This cover encloses the electronics and lifts of a bench instrument, beside and behind its round table, and carries the controls. Datum: table axis at bench level, x right, y back.

- Floor plate: z 59 to 65.35, back edge at radius 397.8 about (−22, −70).
- Four M4-threaded blocks at 78, 125, 172 and 192° about that point; faces at radius 398.2, threads at z 71.35.
- Curved wall toward the table: outer radius 273.5, from 71 to 203°, top at z 361.
- Lifts, behind that wall: up to z 355.2.
- Bowl rim: radius 279.5, up to z 116.
- Clear lid on the rim: radius 270 at its foot. Its door, radius 275, shuts against this cover at about 217° round the table axis.
- Connector panel: 126 wide, up to z 168.5, facing 158°, its outer face 396 from (−22, −70).
- Display: 88 x 66 x 5, centred at x −327, leaning back 31.5°, seen through 73 x 55.
- Key films: one 164 x 196 that bends one way only, one flat, 42 x 90. Their plugs, up to six poles at 2.54, pass inside.
- Top below z 400. Wiped with ethanol. 400 a year.

One piece has to carry curved and flat control faces, display seats and several notches, so I mould it in flame-retardant ABS and paint it. At 400 a year the tool must stay simple. Most walls are 3.5 mm, upright faces have 0.6° draft so that the core draws, and inside corners have a radius of 1.75.

The front stands upright to z 155 and then leans back in an arc of 280 mm radius. That surface curves one way only, so the large key film lies on it without wrinkles. The small film gets a flat sunk field. Two lands, 2 mm high, flank the window and give the display a flat seat behind the curved wall. Slots of 18 x 4 pass the plugs. The tool needs one slide in front, drawing forward, for these openings and for the sunk field, whose upper bank overhangs by 1.3 mm at its straight end and by up to 3.4 mm in its rounded corner. The screw holes are drilled after moulding.

The notch for the connector panel has sides that lean 3°, because cavity and core shut on each other there. The screw holes are 5.5 for M4 screws, which leaves 0.75 all round for the moulding's scatter.

The model, in FreeCAD:

```python
"""Housing."""

import FreeCAD as App
import Part
from FreeCAD import Vector
from math import cos, radians, sin, tan

CHASSIS_Z, CHASSIS_T = 59, 6.35
CHASSIS_TOP = CHASSIS_Z + CHASSIS_T
RIM_Z, TOP_Z = 116, 361
MEDIUM = 1.52
WALL, DRAFT = 3.5, 0.6
CORNER_R, SHUT_OFF = WALL / 2, 3  # the mouldings' inside corners, and the lean of edges where cavity and core shut on each other
FACETS_X, LIP_Z = (-390, -233), 270  # between these the console's facets meet at flat angles; above this a lip backs the curved wall's end
RIM_R = 279
BAY_R, BAY_FROM, BAY_TO = 272, 71, 203  # the curved wall behind the table
BACK_AT, BACK_R = (-22, -70), 402  # the housing's outer curve
FRONT_Y, FRONT_KNEE, FRONT_R = -200, 155, 280  # the console's face: upright to the knee, then an arc
FLANK = [(-212, -181), (-215, -215)]
BEVELS = [(45, -13, 280), (-45, 421, 430)]  # the console's bevelled corners: direction, distance, radius
SCOOP_X, SCOOP_Z, SCOOP_R, SCOOP_Y, SCOOP_LEAN = -278, 209, 52, -197.5, 1.8  # the sunk field of the rotation keys
DISPLAY_X, DISPLAY_TILT, WINDOW = -327, 31.5, (74, 55)
TAILS, TAIL_SLOT = [(-350, 185), (-250, 185)], (18, 4)  # slots that pass the plugs of the keypads' tails
BACK_BLOCKS = (78, 125, 172, 192)
BLOCK = (20, 16, 12)
PANEL_TURN = 158
PANEL_W = 130
PANEL_H = 110
CLEAR = {2.5: 2.9, 3: 3.4, 4: 4.5, 5: 5.5}  # clearance holes
UP = Vector(0, 0, 1)
RIGHT = Vector(1, 0, 0)


def polar(r, angle):
    return r * cos(radians(angle)), r * sin(radians(angle))


def cone(r, z0, z1, draft, at=(0, 0)):
    """A drafted round of radius r at z0; it narrows upward by draft degrees."""
    return Part.makeCone(r, r - (z1 - z0) * tan(radians(draft)), z1 - z0, Vector(*at, z0))


def rectangle(x, y, width, height):
    """The corners of a rectangle centred at x, y, counterclockwise from the lower left."""
    w, h = width / 2, height / 2
    return [(x - w, y - h), (x + w, y - h), (x + w, y + h), (x - w, y + h)]


def offset(corners, amount):
    """The corners of a counterclockwise polygon after all its sides have moved out by amount."""
    moved = []
    for (x0, y0), (x, y), (x1, y1) in zip(corners[-1:] + corners[:-1], corners, corners[1:] + corners[:1]):
        a = Vector(y - y0, x0 - x, 0).normalize()
        b = Vector(y1 - y, x - x1, 0).normalize()
        shift = (a + b) * (amount / (1 + a.dot(b)))
        moved.append((x + shift.x, y + shift.y))
    return moved


def rounded(corners, radii, z):
    """A wire at height z through right-angled corners, each rounded by its radius; 0 leaves it sharp."""
    points = [Vector(*corner, z) for corner in corners]
    arcs = []
    for before, corner, after, r in zip(points[-1:] + points[:-1], points, points[1:] + points[:1], radii):
        a = (before - corner).normalize() * r
        b = (after - corner).normalize() * r
        arcs.append((r, corner + a, corner + (a + b) * (1 - cos(radians(45))), corner + b))
    edges = []
    for (r, start, middle, end), following in zip(arcs, arcs[1:] + arcs[:1]):
        if r:
            edges.append(Part.Arc(start, middle, end).toShape())
        edges.append(Part.makeLine(end, following[1]))
    return Part.Wire(edges)


def prism(corners, z0, z1, draft=0):
    """A prism on a counterclockwise polygon; it narrows upward by draft degrees."""
    head = offset(corners, -(z1 - z0) * tan(radians(draft)))
    wires = [Part.makePolygon([Vector(*c, z) for c in ring + ring[:1]]) for ring, z in ((corners, z0), (head, z1))]
    return Part.makeLoft(wires, True, True)


def sector(start, end, z0, z1, draft=0):
    return prism([(0, 0), *(polar(600, start + (end - start) * k / 3) for k in range(4))], z0, z1, draft)


def on_console(tilt):
    """The plane that touches the console's face where it leans back by tilt."""
    y, z = polar(FRONT_R, tilt)
    return App.Placement(Vector(DISPLAY_X, FRONT_Y + FRONT_R - y, FRONT_KNEE + z), App.Rotation(RIGHT, 90 - tilt))


FACE = on_console(DISPLAY_TILT)
FRONT = App.Placement(Vector(0, 0, 0), App.Rotation(RIGHT, 90))  # z points out through the console's upright face
SCOOP = App.Placement(Vector(0, SCOOP_Y, CHASSIS_Z), App.Rotation(RIGHT, 90 - SCOOP_LEAN))
PANEL = App.Placement(Vector(*BACK_AT, 0), App.Rotation(UP, PANEL_TURN - 90))  # y points out through the connector panel


def console(reach, radius, inset, turn=0):
    """All that lies behind a face which stands upright, reach from the axis, and leans back in an arc above the knee."""
    y, r = inset - reach, radius - inset
    corners = [Vector(-700, *c) for c in (
        (y + r, FRONT_KNEE + r), (700, FRONT_KNEE + r), (700, 0), (y - FRONT_KNEE * tan(radians(DRAFT)), 0), (y, FRONT_KNEE))]
    dy, dz = polar(r, 45)
    arc = Part.Arc(corners[-1], Vector(-700, y + r - dy, FRONT_KNEE + dz), corners[0]).toShape()
    face = Part.Face(Part.Wire(Part.makePolygon(corners).Edges + [arc]))
    return face.extrude(Vector(1400, 0, 0)).rotated(Vector(0, 0, 0), UP, turn)


def scoop(inset):
    """The sunk field, with its sloping bank. Inside, its wall is thinner and it runs on upward, so that the core draws."""
    top, inset = SCOOP_Z - CHASSIS_Z + 20 * inset, 0.6 * inset
    wires = []
    for rise, grow in ((-inset, 0), (10 - inset, 24)):
        corners = rectangle(SCOOP_X - grow - inset / 4 + 110 / 2, top + grow - 500 / 2, 110, 500)
        wires.append(rounded(corners, (0, 0, 0, SCOOP_R + grow), rise))
    field = Part.makeLoft(wires, True, True)
    field.Placement = SCOOP
    return field


def housing_body(inset):
    """The housing's outer shape, or with an inset the room within it."""
    lean = (RIM_Z - CHASSIS_Z + 10) * tan(radians(DRAFT))
    body = cone(BACK_R - inset, CHASSIS_Z, TOP_Z - inset, DRAFT, BACK_AT)
    body = body.common(console(-FRONT_Y, FRONT_R, inset))
    for turn, reach, radius in BEVELS:
        body = body.common(console(reach, radius, inset, turn))
    table_side = offset([polar(BAY_R, BAY_TO), *FLANK, (FLANK[1][0], -600), (600, -600), (600, 0),
                         polar(600, BAY_FROM), polar(100, BAY_FROM)], inset - lean)
    body = body.cut(prism(table_side, CHASSIS_Z - 10, CHASSIS_Z - 10 + TOP_Z, -DRAFT))
    return body.cut(scoop(inset)).Solids[0]


def housing_corner(edge):
    """Whether two of the housing's walls meet at this edge of the room within it."""
    middle = edge.valueAt(edge.getParameterByLength(edge.Length / 2))
    x, y, z = middle.x, middle.y, middle.z
    at_knee = abs(z - FRONT_KNEE) < 0.1
    return z > CHASSIS_Z + 1 and Vector(x, y, 0).Length > BAY_R and not at_knee and not (y < 0 and FACETS_X[0] < x < FACETS_X[1])


def housing_room():
    """All that the core forms: the inside, the open bay, the notches for the bowl rim and for the connector panel."""
    bay_foot = BAY_R + MEDIUM + 0.2 + (TOP_Z - CHASSIS_Z) * tan(radians(DRAFT))
    room = housing_body(WALL)
    room = room.makeFillet(CORNER_R, [e for e in room.Edges if housing_corner(e)])
    for x in (-(WINDOW[0] + 7) / 2, (WINDOW[0] + 7) / 2):  # two lands that the display is bonded to
        land = prism(rectangle(x, 0, 4, 80), -WALL - 2, -WALL + 2, -5)
        land.Placement = FACE
        room = room.cut(land)
    lip = cone(bay_foot + WALL, CHASSIS_Z, LIP_Z, DRAFT).common(sector(BAY_TO - 10, BAY_TO + 10, CHASSIS_Z, TOP_Z))
    bay = cone(bay_foot, CHASSIS_Z, TOP_Z, DRAFT).fuse(lip)
    bay = bay.common(sector(BAY_FROM - 10, BAY_TO + 0.7, CHASSIS_Z, TOP_Z, DRAFT))
    rim = cone(RIM_R + 2, CHASSIS_Z, RIM_Z + 0.5, 1).common(sector(BAY_FROM - 10, 90, CHASSIS_Z, TOP_Z))
    rim_end = prism([polar(RIM_R + 6, BAY_TO - 3), (FLANK[0][0] - 8, FLANK[0][1] - 2), (-150, FLANK[0][1] - 2), (-150, -80)],
                    CHASSIS_Z, RIM_Z + 0.5, 1)
    panel = prism(rectangle(0, 395, PANEL_W, 30), CHASSIS_Z, CHASSIS_Z + PANEL_H, SHUT_OFF)
    panel.Placement = PANEL
    return room.multiFuse([bay, rim, rim_end, panel])


def console_openings():
    z, grow = -FACE.Base.y - 30, 60 * tan(radians(1))
    width, height = WINDOW[0] - 1, WINDOW[1] * cos(radians(DISPLAY_TILT))
    wires = [rounded(rectangle(DISPLAY_X, FACE.Base.z - 1, width + 2 * g, height + 2 * g), [1.5 + g] * 4, z + rise)
             for g, rise in ((0, 0), (grow, 60))]
    openings = [Part.makeLoft(wires, True, True)]
    for x, y in TAILS:
        openings.append(prism(rectangle(x, y, *TAIL_SLOT), -FRONT_Y - 20, -FRONT_Y + 5, -1))
    for opening in openings:
        opening.Placement = FRONT
    return openings


def housing_holes():
    holes = []
    for angle in BACK_BLOCKS:
        x, y = polar(BACK_R - 0.1 + 1, angle)
        place = Vector(BACK_AT[0] + x, BACK_AT[1] + y, CHASSIS_TOP + BLOCK[2] / 2)
        holes.append(Part.makeCylinder(CLEAR[5] / 2, WALL + 2, place, Vector(-x, -y, 0)))  # wide, for the moulding's scatter
    return holes


housing = housing_body(0).cut(housing_room())
for tool in console_openings() + housing_holes():
    housing = housing.cut(tool)

result = housing
Part.show(result)
```
